- Removable skin for the upper half of a rack's side, flush with the frame. One person takes it off; only its earth lead, on a stud inside, is unscrewed.
- The opening is 690 mm wide and 733 mm high. Datum: the middle of its lower edge.
- Above and below, the frame has a lip 15 mm behind the outer face. The lower lip stands 32 mm high.
- The panel stands on two pads, 2 mm high. Two hooks, welded inside it 200 mm to either side of the middle, reach 6.5 mm down over the lower lip.
- A quarter-turn lock with a 16 mm threaded bush sits on the middle line, 612 mm up. Its cam grips a strut inside.
- To remove it: unlock, lean the top out by 2 degrees, lift 7.5 mm.
- A flush pull snaps into an opening of 46 x 76 mm.
- Service corridor, 18 to 30 °C, wiped with alcohol and water.
- 120 a year, two per rack.

Weight decides the sheet, since one person lifts the panel off its hooks. In 1.2 mm DC01 it weighs about 5 kg; 1.5 mm would make it 6.3 kg. It is laser cut and folded; then the hooks and the earth stud are welded on, and it is powder coated with the stud capped, so that its collar stays bare for the earth lead.

- **Size:** 686 x 729 mm, which leaves 2 mm all round and matches the height of the pads.
- **Flanges:** 15 mm on all four edges. They stiffen the thin sheet, and their edges meet the frame's lips just as the face comes flush.
- **Removal:** leaning out by 2 degrees moves the top 729 × sin 2° = 25 mm. The 15 mm flange is then clear of the rail above, and the panel can rise.
- **Corners:** notched 3 mm, so that the bends don't run into each other.
- **Openings:** 16.3 mm for the lock's bush, 610 mm above the lower edge, and 46 x 76 mm for the pull, centred 58 mm above that edge and 75 mm to one side.

The part in build123d (millimetres):

```python
"""Upper side panel, seen from outside: x to the right, y up, z outward.
The origin is the middle of its outer face, 366.5 mm above the middle of the opening's lower edge."""

from build123d import *

U, UNITS = 44.45, 36
BUSH_PLAY = 0.3  # of a threaded bush in its panel hole
DEPTH = 800
HEIGHT = 1702
CLEARANCE = 100
MID_Z = CLEARANCE + HEIGHT / 2
RACK_Z = MID_Z - UNITS * U / 2
THIN_T = 1.2
POST_DEPTH = 55
SIDE_L = DEPTH - 2 * POST_DEPTH
SKIRT_H = 100
WAIST_H = 36
SKIRT_EDGE = HEIGHT / 2 - SKIRT_H  # from mid height
REBATE = 15
STRUT_UNITS = (14.5, 24.5, 31.5)
STRUT_Z = [RACK_Z + u * U for u in STRUT_UNITS]
SIDE_GAP = 2
SIDE_W, SIDE_H = SIDE_L - 2 * SIDE_GAP, SKIRT_EDGE - WAIST_H / 2 - 2 * SIDE_GAP
SIDE_Z = [MID_Z + s * (WAIST_H / 2 + SIDE_GAP + SIDE_H / 2) for s in (-1, 1)]
SIDE_LOCK_Y = [strut + 30 - z for strut, z in zip(STRUT_Z[::2], SIDE_Z)]
LOCK_D = 16
PULL_AT, PULL_CUT = (-75, -SIDE_H / 2 + 58), (46, 76)


def fold(points, t):
    """Section of a sheet that lies to the left of the line through the points; each bend has an inside radius of t."""
    line = [Vector(p) for p in points]
    ways = [(b - a).normalized() for a, b in zip(line, line[1:])]
    left = [Vector(-w.Y, w.X) for w in ways]
    other = [p + (a + b) * (t / (1 + a.dot(b))) for p, a, b in zip(line, left[:1] + left, left + left[-1:])]
    with BuildSketch() as section:
        Polygon(*line, *other[::-1], align=None)
        for p, q, a, b in zip(line[1:], other[1:], ways, ways[1:]):
            outer, inner = (p, q) if a.cross(b).Z > 0 else (q, p)
            fillet(section.vertices().sort_by_distance(inner)[0], t)
            fillet(section.vertices().sort_by_distance(outer)[0], 2 * t)
    return section.sketch


def channel(w, depth, t):
    """Section of a channel with its back on y = 0 and its flanges toward -y."""
    return fold([(w / 2, -depth), (w / 2, 0), (-w / 2, 0), (-w / 2, -depth)], t)


def tray(w, h, t, sides, ends):
    """A sheet with its outer face on z = 0 and four flanges toward -z, relieved at the corners."""
    relief = 2.5 * t
    extrude(Plane.XZ * channel(w, sides, t), h / 2 - relief, both=True)
    extrude(Plane.YZ * channel(h, ends, t), w / 2 - relief, both=True)


def pierce(points, d, plane=Plane.XY, depth=1000):
    """Round holes, so deep to both sides of the plane."""
    with BuildSketch(plane) as holes:
        with Locations(*points):
            Circle(d / 2)
    extrude(holes.sketch, depth, both=True, mode=Mode.SUBTRACT)


def cut_out(points, size, plane=Plane.XY, depth=1000, r=0):
    """Rectangular openings, so deep to both sides of the plane."""
    with BuildSketch(plane) as openings:
        with Locations(*points):
            RectangleRounded(*size, r) if r else Rectangle(*size)
    extrude(openings.sketch, depth, both=True, mode=Mode.SUBTRACT)


with BuildPart() as panel:
    tray(SIDE_W, SIDE_H, THIN_T, REBATE, REBATE)
    pierce([(0, SIDE_LOCK_Y[1])], LOCK_D + BUSH_PLAY)
    cut_out([PULL_AT], PULL_CUT)

result = panel.part
```
